A crane's support foot hangs from the end of its leg and tips freely to suit the ground. This is the pin it hangs on.

- Leg end: a boss 97 mm long, bore 25.
- Foot: two lugs, each 10 thick, bore 25, inner faces 98 apart.
- Load: up to 16 kN upward through the foot, standing still.
- Motion: slow swings of up to 204°, a few times a day, without load.
- Mud, water and grit; nobody will grease it.
- It must not work loose, and a fitter must get it out from one side with a spanner.
- 80 a year.

Strength is easy here; wear and rust decide. I turn the pin from 42CrMo4, harden and grind it so that grit marks it less, and have it zinc-plated against rust. It must be baked at about 200 °C within four hours of plating, or hydrogen may crack the hard steel.

Taken as a beam between the lug middles, 108 apart, with the load spread along the boss, it bends with 16,000 × (27 − 12.1) = 238,000 N mm. On a 25 mm section that is 155 MPa, low for this steel.

The shank is 24.95, for free turning in the 25 bore of the boss, and 118 long, so it ends flush with the outer lug. A 35 mm head, 6 thick, stops it on one side. The other end has an M12 thread, 30 deep, for a screw with a large washer, set in thread locker; undo that and the pin drives out.

With a plain round head, one spanner wouldn't undo it: the shank is free, so the pin would turn with the screw, and the swinging foot could work the screw loose in the same way. So the head has a flat 14 mm from the axis, milled before hardening. I ask the foot's designer for a stop bar, 30 x 10 and 6 thick, welded to the lug beside the head, between pin and foot plate, with its long edge 14.5 mm from the axis. The corners of the flat reach out to 17.5 mm, so the bar stops the pin within about 3° either way, and pin, screw and washer swing with the foot. Until the lug has that bar, the flat holds nothing and the pin still turns with its screw, so no foot should go into use without it.

Under the head is a groove 3 wide and 0.5 deep, where the grinding wheel runs out. The tip is chamfered by 1 mm to find the second lug.

CAD program (build123d, mm):

```python
"""Foot pin."""

import math
from collections import namedtuple
from build123d import *

PITCH = {3: 0.5, 4: 0.7, 5: 0.8, 6: 1, 8: 1.25, 10: 1.5, 12: 1.75, 16: 2, 18: 1, 20: 2.5, 22: 1.5, 36: 1.5}  # M18, M22 and M36 are fine
DECK_Z = 335
UPPER_Z = 580
UPPER_T = 20
UPPER_TOP = UPPER_Z + UPPER_T
FORK, CHEEK_T = 90, 12  # inside width and plates of every fork that takes the 35 pin
LEG = (80, 120, 4.5)
FOOT_LUG_T = 10
FOOT_FORK = 98
COLUMN_IN = 83
COLUMN_BOSS_L = 16
LUG_OUT = 70
SMALL_FORK = 36
Pin = namedtuple("Pin", "d grip thread greased")
PINS = {
    "Swing pin": Pin(40, UPPER_TOP - DECK_Z, 16, False),
    "Fork pin": Pin(35, FORK + 2 * CHEEK_T, 16, True),
    "Leg head pin": Pin(35, LEG[0] + 2 * CHEEK_T, 16, False),
    "Foot pin": Pin(25, FOOT_FORK + 2 * FOOT_LUG_T, 12, False),
    "Column pin": Pin(50, 2 * (COLUMN_IN + COLUMN_BOSS_L), 20, True),
    "Lift pin": Pin(50, 2 * LUG_OUT, 20, True),
    "Lug pin": Pin(30, SMALL_FORK + 2 * CHEEK_T, 12, False),
}
PIN_PLAY, PIN_HEAD, PIN_HEAD_OVER, PIN_TAP, PIN_RELIEF = 0.05, 6, 10, 30, (3, 0.5, 1)
GREASE_D, GREASE_DEPTH, GREASE_CROSS, NIPPLE_TAP = 5, 36, 3, 8
HEAD_FLAT = 14  # from the axis; the lug's stop bar lies 0.5 further out
UP = (0, 0, 1)
DOWN = (0, 0, -1)
RIGHT = (-1, 0, 0)


def outline(*corners, mode=Mode.ADD):
    """Sketch feature: a polygon; a corner (u, v, r) is rounded."""
    points, ends = [Vector(c[0], c[1]) for c in corners], []
    for k, p in enumerate(points):
        r = corners[k][2] if len(corners[k]) > 2 else 0
        a, b = (points[k - 1] - p).normalized(), (points[(k + 1) % len(points)] - p).normalized()
        half = math.acos(a.dot(b)) / 2
        ends.append((p + a * (r / math.tan(half)), p + (a + b).normalized() * (r / math.sin(half) - r), p + b * (r / math.tan(half))))
    add(face_through(ends), mode=mode)


def face_through(ends):
    edges = []
    for k, (first, middle, last) in enumerate(ends):
        if (last - first).length > 1e-6:
            edges.append(Edge.make_three_point_arc(first, middle, last))
        edges.append(Edge.make_line(last, ends[(k + 1) % len(ends)][0]))
    return Face(Wire(edges))


def rounds(d, length, way, *starts, mode=Mode.ADD):
    """Solid feature: cylinders from these points along one direction."""
    add([Solid.make_cylinder(d / 2, length, Plane(origin=p, z_dir=way)) for p in starts], mode=mode)


def drilled(d, depth, way, *starts):
    """Solid feature: holes from these points along one direction."""
    rounds(d, depth, way, *starts, mode=Mode.SUBTRACT)


def blind_thread(d, depth, way, *starts):
    """Solid feature: blind tapped holes; the tap drill goes three pitches further."""
    drilled(d, depth, way, *starts)
    drilled(d - PITCH[d], depth + 3 * PITCH[d], way, *starts)


def turned(*profile, place=Location(), mode=Mode.ADD):
    """Solid feature: a profile of (radius, height), turned about the z of place."""
    with BuildSketch(Plane.XZ) as section:
        outline(*profile)
    add(Solid.revolve(section.sketch.face(), 360, Axis.Z).moved(place), mode=mode)


size = PINS["Foot pin"]

r, half = (size.d - PIN_PLAY) / 2, size.grip / 2
head, top = (size.d + PIN_HEAD_OVER) / 2, size.grip / 2 + PIN_HEAD
neck, root, radius = half - PIN_RELIEF[0], r - PIN_RELIEF[1], PIN_RELIEF[2]
with BuildPart() as part:
    turned((0, -half), (r - 1, -half), (r, -half + 1), (r, half), (head, half), (head, top - 1), (head - 1, top), (0, top))
    turned((root, neck, radius), (head + 1, neck), (head + 1, half), (root, half, radius), mode=Mode.SUBTRACT)  # run-out for the grinding wheel
    add(Solid.make_box(head, 2 * head, PIN_HEAD, Plane(origin=(HEAD_FLAT, -head, half), z_dir=UP)), mode=Mode.SUBTRACT)  # flat that keeps the pin from turning in the lugs
    blind_thread(size.thread, PIN_TAP, UP, (0, 0, -half))
    if size.greased:  # grease way
        drilled(6, NIPPLE_TAP, DOWN, (0, 0, top))
        drilled(GREASE_D, GREASE_DEPTH + GREASE_D, DOWN, (0, 0, top))
        drilled(GREASE_CROSS, r, RIGHT, (r, 0, top - GREASE_DEPTH))

result = part.part
```
